- Task: cover a robot vacuum's sprung wheel so that floor dust stays out of the electronics, stop the wheel's upward travel, and anchor its spring.
- Datum: the floor under the wheel's middle; x is fore and aft.
- Wheel: up to 60.5 mm across, 18 wide, axle 30 mm high; it drops 16 mm. Its 5 mm axle passes inboard.
- Gear case: 17.4 mm radius round the axle, starting 15 mm inboard. It must stop with the axle at 30 mm.
- Spring: 8 mm coil, its loop at x = 0, 16.5 mm inboard, 54.6 mm high; runs and pulls forward from there with 9.6 N, on both sides of the robot.
- Chassis: floor at 11 mm; two 5.6 mm bosses, with tops at 18 mm, at x = ±18 and 16.4 mm outboard, for 2.6 mm tapping screws.
- Shell rib above: 63.3 mm high.
- Load: 72 N up from the gear case.
- 120,000 a year, for left and right sides.

One ABS moulding does all three jobs. A vault of 31.5 mm radius and 1.6 mm wall clears the raised tyre by at least 1.2 mm. Its top is at 63.1 mm, so a hand pressing on the shell closes a 0.2 mm gap and bears on the hood.

The inboard wall has a slot 12.4 mm wide, open at the foot, in which the axle moves down. The mould's core rises through the same slot to form the underside of the stop, so no slide is needed.

The stop is an ear, 12 mm wide and 3 mm thick, at 30 + 17.4 = 47.4 mm. Even if the case bore only on its tip, 8.6 mm from the wall, it would see 72 x 8.6/18 = 34 MPa. A thin gusset ties it to the vault.

On the ear stands a post for the spring's loop, with a pilot hole for a retaining screw. Two sockets fit over the chassis bosses. The fixing points are symmetrical, but the gusset is not: on the left side it stands 5 mm behind the post, clear of the spring. On the same piece turned round for the right side it would stand 5 mm in front, where the coil runs. There it reaches 54.7 mm under the coil's axis, and the coil's underside is at 54.6 - 4 = 50.6 mm, so they collide by 4.1 mm. So the right hood is the left one's mirror image, with its gusset behind the post too, and has a cavity of its own; each cavity makes 60,000 a year. The program builds the left hood with SIDE = 1 and the right one with SIDE = -1.

The model, in CadQuery:

```python
"""Wheel hood. Keeps the floor's dust out of the robot; its ear stops the gear case and holds the spring, and a load on the robot reaches it from the shell."""

import math
import cadquery as cq

WALL, THIN, DRAFT = 2.0, 1.6, 0.7
BOSS, PILOT, CLEAR = 5.6, 2.05, 2.9  # for tapping screws 2.6
LEAD_IN = 0.3
FLOOR = 11
WHEEL_R = 30
WHEEL_Y = 113
CASE_R = 17.4
SPRING_Y = 96.5
SPRING_Z = 54.6
SPRING_D = 8
HOOD_R, HOOD_W, HOOD_SCREWS, HOOD_BOSS, EAR_T = 31.5, 20.6, [(18, 16.4), (-18, 16.4)], 18, 3
HOOD_TOP = WHEEL_R + HOOD_R + THIN
SIDE = 1  # 1 for the left hood, -1 for the right one; x is forward on both


def polar(r, bearing, x=0, y=0):
    return x + r * math.cos(math.radians(bearing)), y + r * math.sin(math.radians(bearing))


def lean(height, draft=DRAFT):
    return abs(height) * math.tan(math.radians(draft))


def post(at, d, root, tip):
    """A drafted round boss or core, d across at its tip."""
    return cq.Workplane(obj=cq.Solid.makeCone(d / 2 + lean(tip - root), d / 2, tip - root, cq.Vector(*at, root)))


def block(x0, x1, y0, y1, root, tip):
    """A drafted rib, pad or core, of these sizes at its tip."""
    grow = lean(tip - root)
    return (
        cq.Workplane("XY", origin=((x0 + x1) / 2, (y0 + y1) / 2, root))
        .rect(x1 - x0 + 2 * grow, y1 - y0 + 2 * grow)
        .extrude(tip - root, taper=DRAFT)
    )


def hood_slot():
    return block(-6.2, 6.2, -HOOD_W - 0.5, -HOOD_W / 2 + 1, FLOOR, WHEEL_R + CASE_R)


def vault(wall):
    r = HOOD_R + wall
    x, z = polar(r, DRAFT, 0, WHEEL_R)
    foot = x + lean(z)
    return (
        cq.Workplane("XZ")
        .moveTo(-foot, 0)
        .lineTo(foot, 0)
        .lineTo(x, z)
        .threePointArc((0, WHEEL_R + r), (-x, z))
        .close()
        .extrude(20, both=True)
        .intersect(block(-40, 40, -HOOD_W / 2 - wall, HOOD_W / 2 + wall, FLOOR, HOOD_TOP + 1))
    )


ear, hook = WHEEL_R + CASE_R, (0, SPRING_Y - WHEEL_Y)
hook_top = SPRING_Z + SPRING_D / 2 + 0.1

hood = vault(THIN)
for p in HOOD_SCREWS:
    hood = hood.union(post(p, BOSS + 3.6, FLOOR, HOOD_BOSS + WALL))

ear_plate = cq.Workplane("XY", origin=(-6, hook[1] - 4, ear)).box(
    12, -HOOD_W / 2 - (hook[1] - 4), EAR_T, centered=False
)
gusset = (
    cq.Workplane("YZ", origin=(-7, 0, 0))
    .polyline([(hook[1] - 3.6, ear + EAR_T), (-HOOD_W / 2, ear + EAR_T), (-HOOD_W / 2, HOOD_TOP - 1)])
    .close()
    .extrude(4)
    .intersect(block(-5.7, -4.6, -HOOD_W - 2, 0, ear, HOOD_TOP))
)
hood = hood.union(ear_plate).union(post(hook, BOSS, ear, hook_top)).union(gusset)

hood = hood.cut(vault(0)).cut(hood_slot())

for p in HOOD_SCREWS:
    hood = hood.cut(post(p, BOSS + 0.3, FLOOR, HOOD_BOSS))
hood = hood.cut(
    cq.Workplane("XY", origin=(0, 0, HOOD_BOSS)).pushPoints(HOOD_SCREWS).circle(CLEAR / 2).extrude(WALL)
)

# The drafted hole for a tapping screw, with a lead-in at its mouth
pilot_end = ear + 1.4
pilot = (
    cq.Workplane("XZ", origin=(*hook, 0))
    .polyline([
        (0, hook_top),
        (PILOT / 2 + LEAD_IN, hook_top),
        (PILOT / 2, hook_top - LEAD_IN),
        (PILOT / 2 - lean(hook_top - pilot_end), pilot_end),
        (0, pilot_end),
    ])
    .close()
    .revolve(360, (0, 0), (0, 1))
)
hood = hood.cut(pilot)

if SIDE < 0:  # mirrored, not turned round, so that the gusset stays behind the post, clear of the spring
    hood = hood.mirror("XZ")

result = hood
```
